The forearm of a palletizing robot rocks on the elbow axis. Datum: the elbow's middle, x forward, y sideways.

- Elbow: two shafts with 1:10 tapers, 78 mm at y ±125, pulled inward by 92 mm nuts that bear at y ±58. They turn in the lower arm's ears, whose inner faces stand at y ±130, on taper roller bearings with their load centres at y ±168.
- Wrist, x 1,350: two 1:10 tapers, 46 mm at y ±97, 58 mm nuts bearing at ±50.
- Drive rod, x −500: a 96 mm wide eye on a 62 mm pin, whose flange takes four M8 on an 86 mm circle at y 112.
- Beyond x 750 the wrist's sides pass at y ±101.
- A 33 mm cable bundle enters from below between the elbow shafts and leaves at the wrist, clamped twice on the way, each time to a 30 mm wide angle bracket with two M8 threads 42 mm apart.

Loads: 5.8 kN down at the wrist, 49 kN in the rod, and 35 kN from a spring unit on the +y elbow shaft at y 295. Its mass loads the motors. Hosed down; 300 a year.

A hollow ductile iron casting gives a light closed box with room for the cables inside. The walls are 12 mm. The box is about 280 mm deep near the elbow and tapers toward the wrist, as the bending does.

The core needs support, so each side has two long windows, about 235 × 72 mm. They also let a hand reach the cables.

The spring unit pulls 127 mm outside the elbow bearing's load centre. That bends the shaft with 4.4 kN m there, and about 3.9 kN m of it twists the +y lug at its taper mouth. A cast cross wall, 20 mm thick in its middle, ties the two lugs together just behind the cables' way. A 20 mm hole through it lets water out of the tail.

The elbow lugs are 67 mm thick between taper mouth and nut face. Nut faces are spot-faced from inside. The seats are roughed from each side, then the two of each axis are finished in line so that the shafts align.

The part in build123d (millimetres):

```python
"""Upper arm."""

import math
from functools import cache
from typing import NamedTuple
from build123d import *

UPPER_ARM = 1350
CRANK = 500
UP = (0, 0, 1)
NEAR = (0, -1, 0)
FAR = (0, 1, 0)
FRONT = (1, 0, 0)
SIDES = (-1, 1)  # near, far
DRAFT = 2
LEAD_IN = 1  # chamfer at the mouth of a bore
TAPER = 0.1  # 1 : 10, of the seats of elbow and wrist shafts
DEBURR = 0.4
PITCH = {3: 0.5, 4: 0.7, 5: 0.8, 6: 1, 8: 1.25, 10: 1.5, 12: 1.75, 16: 2, 20: 2.5, 24: 3}
TAP_DRILL = {3: 2.5, 4: 3.3, 5: 4.2, 6: 5, 8: 6.8, 10: 8.5, 12: 10.2, 16: 14, 20: 17.5}


def polar(radius, angle):
    return radius * math.cos(math.radians(angle)), radius * math.sin(math.radians(angle))


def facing(at, out):
    """The place at a point whose z axis points along out."""
    return Location(Plane(origin=at, x_dir=UP if out[0] and out[1] else FAR if out[0] else FRONT, z_dir=out))


def spot(place, *point):
    """Where a point of a placed piece lies."""
    return tuple(round(v, 4) for v in (place * Pos(*point)).position)


def ring(at, out, circle, count, start=0):
    """Points evenly spaced on a bolt circle."""
    return tuple(spot(facing(at, out), *polar(circle / 2, start + 360 * k / count), 0) for k in range(count))


class Bore(NamedTuple):
    """A stepped bore from a machined face: steps of (diameter, depth from the face), widest first."""
    at: tuple
    out: tuple
    steps: tuple
    lead: float = LEAD_IN
    ramp: float = 0  # length of a lead-in that is flatter than 45 degrees
    taper: float = 0

    def walls(self):
        """Each step's (radius, z) corners: the mouth, the end of its lead-in, and the foot."""
        run, tops = self.ramp or self.lead / (1 - self.taper / 2), [0, *[depth for _, depth in self.steps]]
        return [[(d / 2 + self.lead, -top), *[((d - self.taper * z) / 2, -z) for z in (top + run, depth)]] for top, (d, depth) in zip(tops, self.steps)]


class Holes(NamedTuple):
    """Like holes from their mouths inward. seat: a spot face or counterbore (diameter, height) that stands on the mouth."""
    spots: tuple
    out: tuple
    d: float
    depth: float
    tapped: bool = False
    through: bool = False
    seat: tuple = ()
    pitch: float = 0
    reamed: bool = False
    point: float = 140

    @property
    def lead(self):
        return self.pitch or PITCH[self.d]

    @property
    def drill(self):
        return self.d if not self.tapped else self.d - self.pitch if self.pitch else TAP_DRILL[self.d]

    @property
    def drilled(self):
        return self.depth + (3 * self.lead if self.tapped and not self.through else 0)

    def places(self, lift=0):
        return [facing(at, self.out) * Pos(0, 0, lift) for at in self.spots]

    def mouths(self, lift=0):
        """Their own mouths, or those of their seats in a face that lies lift higher."""
        return Mouths(tuple(spot(place, 0, 0, 0) for place in self.places(lift)), self.out, self.seat[0] if lift else self.d)


class Mouths(NamedTuple):
    """The edges of like holes or counterbores that are countersunk to break them."""
    spots: tuple
    out: tuple
    d: float


def revolved(points):
    """A section of (radius, z) corners turned about z; a third number rounds its corner."""
    with BuildPart() as part:
        with BuildSketch(Plane.XZ) as section:
            Polygon(*[p[:2] for p in points], align=None)
            for r, z, corner in (p for p in points if len(p) > 2):
                fillet(section.vertices().sort_by_distance((r, z, 0))[0], corner)
        revolve(axis=Axis.Z)
    return part.part


def bore(*bores):
    """Cuts bores, each step with its lead-in, from the piece being built."""
    for seat in bores:
        line = [corner for wall in seat.walls() for corner in wall]
        add(facing(seat.at, seat.out) * revolved([(0, 1), (line[0][0], 1), *line, (0, line[-1][1])][::-1]), mode=Mode.SUBTRACT)


def drill(*patterns):
    """Cuts holes from the piece being built; blind ones end in the drill's point."""
    for holes in patterns:
        r, core = holes.d / 2, holes.drill / 2
        line = [(0, holes.seat[1]), (holes.seat[0] / 2, holes.seat[1]), (holes.seat[0] / 2, 0), (r, 0)] if holes.seat else [(0, 2), (r, 2)]
        line += [(r, -holes.depth)] + ([(core, -holes.depth), (core, -holes.drilled)] if holes.drilled > holes.depth else [])
        tool = revolved([*line, (0, -holes.drilled - (0 if holes.through else core * math.tan(math.radians(90 - holes.point / 2))))][::-1])
        add([place * tool for place in holes.places()], mode=Mode.SUBTRACT)


def countersink(*patterns):
    """Breaks the mouths of holes in the piece being built."""
    for mouths in patterns:
        tool = revolved([(0, -2 * DEBURR), (mouths.d / 2 - DEBURR, -2 * DEBURR), (mouths.d / 2 + DEBURR + 1, 1), (0, 1)])
        add([facing(at, mouths.out) * tool for at in mouths.spots], mode=Mode.SUBTRACT)


def rounded(corners, flowing=False):
    """A flat face inside corners (u, v, radius); the sections of a loft take flowing curves in place of arcs."""
    if sum(a[0] * b[1] - a[1] * b[0] for a, b in zip(corners, [*corners[1:], corners[0]])) < 0:
        corners = corners[::-1]
    points, arcs = [Vector(u, v) for u, v, _ in corners], []
    for k, (p, (_, _, r)) in enumerate(zip(points, corners)):
        a, b = (points[k - 1] - p).normalized(), (points[(k + 1) % len(points)] - p).normalized()
        half = math.radians(a.get_angle(b)) / 2
        run = r / math.tan(half)
        middle = (p + a * 0.42 * run, p + b * 0.42 * run) if flowing else (p + (a + b).normalized() * (r / math.sin(half) - r),)
        arcs.append((p + a * run, *middle, p + b * run))
    curve = Edge.make_bezier if flowing else Edge.make_three_point_arc
    return Face(Wire([edge for arc, after in zip(arcs, [*arcs[1:], arcs[0]]) for edge in (curve(*arc), Edge.make_line(arc[-1], after[0]))]))


def oblong(u0, u1, v0, v1, r):
    return rounded([(u0, v0, r), (u1, v0, r), (u1, v1, r), (u0, v1, r)])


def disc(centre, r):
    return Face(Wire.make_circle(r, Plane(origin=(*centre, 0), x_dir=(0, -1, 0), z_dir=UP)))


def pad(face, z0, z1, edge=0, draft=DRAFT):
    """A plan outline drawn out from z0 to z1 with draft, its far edge rounded."""
    with BuildPart() as part:
        extrude(face, abs(z1 - z0), dir=UP, taper=draft)
        if edge:
            fillet(part.faces().sort_by(Axis.Z)[-1].edges(), edge)
        if z1 < z0:
            mirror(about=Plane.XY, mode=Mode.REPLACE)
    return Pos(0, 0, z0) * part.part


def side_pad(face, y0, y1, edge=0, draft=DRAFT):
    """The same for an outline (x, z) of the side view, from y0 to y1."""
    return Plane.XZ * pad(face, -y0, -y1, edge, draft)


def back_face(*faces):
    """Cuts spot faces (bore, diameter, depth) at the far ends of bores from the piece being built."""
    add([facing(seat.at, seat.out) * pad(disc((0, 0), d / 2), -depth, -depth - 8, draft=0) for seat, d, depth in faces], mode=Mode.SUBTRACT)


def slab(face, half, edge=0, draft=DRAFT):
    """A side outline drawn out both ways from the parting at y = 0."""
    return side_pad(face, 0, -half, edge, draft) + side_pad(face, 0, half, edge, draft)


def channel(face, x0, x1):
    """An outline (y, z) drawn out straight from x0 to x1."""
    return Plane.YZ * pad(face, x0, x1, draft=0)


def blended(part, solid, radius):
    """Adds a solid to the piece being built and rounds the inside corner where the two meet."""
    add(solid)
    fillet(part.edges(Select.NEW), radius)


BRACKET_Y, BRACKET_SCREWS = -70, 42  # face that a cable bracket stands on, and the distance of its screws
ROOT_LEAD = 2.5


def bracket_boss(place):
    """The boss inside an arm that a cable bracket stands on"""
    return place * side_pad(oblong(-BRACKET_WIDTH / 2, BRACKET_WIDTH / 2, -36, 36, 12), BRACKET_Y - 55, BRACKET_Y)


UPPER_WALL, LUG_INSIDE, LUG_OUTSIDE, TAIL_INSIDE, TAIL_OUTSIDE, TIP_INSIDE, TIP_OUTSIDE = 12, 62, 125, 53, 112, 48, 97
UPPER_ROWS = [  # x, bottom, top, half width
    (-510, -30, 56, 104), (-355, 16, 182, 107), (-200, 26, 284, 110), (-45, 56, 338, 112), (110, 84, 345, 112), (265, 97, 330, 111), (420, 84, 303, 108),
    (575, 62, 270, 102), (730, 38, 235, 97), (885, 12, 199, 95), (1040, -16, 161, 94), (1195, -46, 118, 93), (1350, -60, 62, 91)]
ELBOW_LUG = [(-210, 130, 22), (-80, -90, 84), (72, -90, 84), (128, 52, 120), (330, 150, 22)]
ARM_WINDOWS = [((500, 176), 11, 242, 78), ((70, 226), 0, 242, 82)]  # middle, slope, length, height
CROSS_WALL = (-130, -106, -20, 172, 10)  # behind the cables' way, it holds the lugs apart against the spring unit's overhung pull
CROSS_WALL_DRAIN = ((0, 64), 10)  # middle and radius of the cored hole that lets water out of the tail
LUG_BACK, TIP_BACK = 58, 50  # y of the spot faces under the nuts that draw the shafts in
LUG_TAPER_D, TIP_TAPER_D = 78, 46  # at the mouths
LUG_BORES = [Bore((0, s * LUG_OUTSIDE, 0), (0, s, 0), ((LUG_TAPER_D, LUG_OUTSIDE - LUG_BACK + 6),), ROOT_LEAD, taper=TAPER) for s in SIDES]
TAIL_BORES = [Bore((-CRANK, s * TAIL_OUTSIDE, 0), (0, s, 0), ((62, TAIL_OUTSIDE - TAIL_INSIDE + 1),)) for s in SIDES]
TAIL_THREADS = Holes(ring(TAIL_BORES[1].at, FAR, 86, 4, 45), FAR, 8, 20, tapped=True)  # for the tail pin's flange
TIP_BORES = [Bore((UPPER_ARM, s * TIP_OUTSIDE, 0), (0, s, 0), ((TIP_TAPER_D, TIP_OUTSIDE - TIP_INSIDE + 1),), taper=TAPER) for s in SIDES]
BACK_FACES = [*[(seat, 100, LUG_OUTSIDE - LUG_BACK) for seat in LUG_BORES], *[(seat, 62, TIP_OUTSIDE - TIP_BACK) for seat in TIP_BORES]]  # bore, diameter, depth
UPPER_BRACKETS = [Pos(344, 0, 201) * Rot(0, 6, 0), Pos(1120, 0, 54) * Rot(0, 10, 0)]
UPPER_BRACKET_HOLES = [Holes(tuple(spot(p, 0, BRACKET_Y - grip, s * BRACKET_SCREWS / 2) for s in SIDES), NEAR, 9, grip + 1, through=True, seat=(17, 16)) for p, grip in zip(UPPER_BRACKETS, (29, 14))]
UPPER_BRACKET_MOUTHS = [holes.mouths(lift) for holes, lift in zip(UPPER_BRACKET_HOLES, (11, 9.5))]


def upper_loft(rows, wall=0):
    sections = []
    for x, bottom, top, half in rows:
        r = min(38, (top - bottom) / 4) - wall / 2
        bottom, top, half = bottom + wall, top - wall, half - wall
        sections.append(Plane.YZ.offset(x) * rounded([(0, bottom, 200), (half, bottom + 4, r), (half, top - 6, r), (0, top, 200), (-half, top - 6, r), (-half, bottom + 4, r)], flowing=True))
    with BuildPart() as part:
        loft(sections)
    return part.part


def arm_window(middle, slope, length, height):
    return slab(Pos(*middle) * Rot(0, 0, -slope) * oblong(-length / 2, length / 2, -height / 2, height / 2, height / 2 - 2), LUG_OUTSIDE + 20)


@cache
def upper_arm_body():
    with BuildPart() as body:
        add(upper_loft(UPPER_ROWS))
        blended(body, slab(rounded(ELBOW_LUG), LUG_OUTSIDE - 6, 14), 8)
        add(slab(disc((0, 0), 70), LUG_OUTSIDE))
        add(slab(disc((-CRANK, 0), 70), TAIL_OUTSIDE, 10))
        add(slab(disc((UPPER_ARM, 0), 67), TIP_OUTSIDE, 4))
        add(Rot(0, -8, 0) * channel(oblong(-LUG_INSIDE, LUG_INSIDE, -160, 42, 34), -200, 220), mode=Mode.SUBTRACT)
        add([side_pad(disc((0, 0), 48), s * (LUG_INSIDE + 2), s * (LUG_BACK - 3)) for s in SIDES])
        add(side_pad(rounded([(-600, -90, 5), (-350, -90, 5), (-385, 60, 40), (-470, 85, 40), (-600, 85, 5)]), -TAIL_INSIDE, TAIL_INSIDE, draft=0), mode=Mode.SUBTRACT)
        add(pad(oblong(UPPER_ARM - 130, UPPER_ARM + 120, -TIP_INSIDE, TIP_INSIDE, 30), -120, 160, draft=0), mode=Mode.SUBTRACT)
    return body.part


@cache
def upper_arm_room():
    with BuildPart() as room:
        add(upper_loft(UPPER_ROWS, UPPER_WALL))
        add(channel(oblong(-150, 150, -150, 400, 5), -425, UPPER_ARM - 72), mode=Mode.INTERSECT)
        add(pad(oblong(-125, 150, 6 - LUG_INSIDE, LUG_INSIDE - 6, 40), -10, 130, draft=0))  # the cables' way in from the elbow
        for window in ARM_WINDOWS:
            add(arm_window(*window))
        add([bracket_boss(p) for p in UPPER_BRACKETS], mode=Mode.SUBTRACT)
        add([side_pad(oblong(*CROSS_WALL), s * LUG_OUTSIDE, 0, draft=1) for s in SIDES], mode=Mode.SUBTRACT)
        add(channel(disc(*CROSS_WALL_DRAIN), *CROSS_WALL[:2]))
    return room.part


BRACKET_WIDTH = 30

with BuildPart() as arm:
    add(upper_arm_body())
    add(upper_arm_room(), mode=Mode.SUBTRACT)
    bore(*LUG_BORES, *TAIL_BORES, *TIP_BORES)
    back_face(*BACK_FACES)
    drill(TAIL_THREADS, *UPPER_BRACKET_HOLES)
    countersink(*UPPER_BRACKET_MOUTHS)

result = arm.part
```
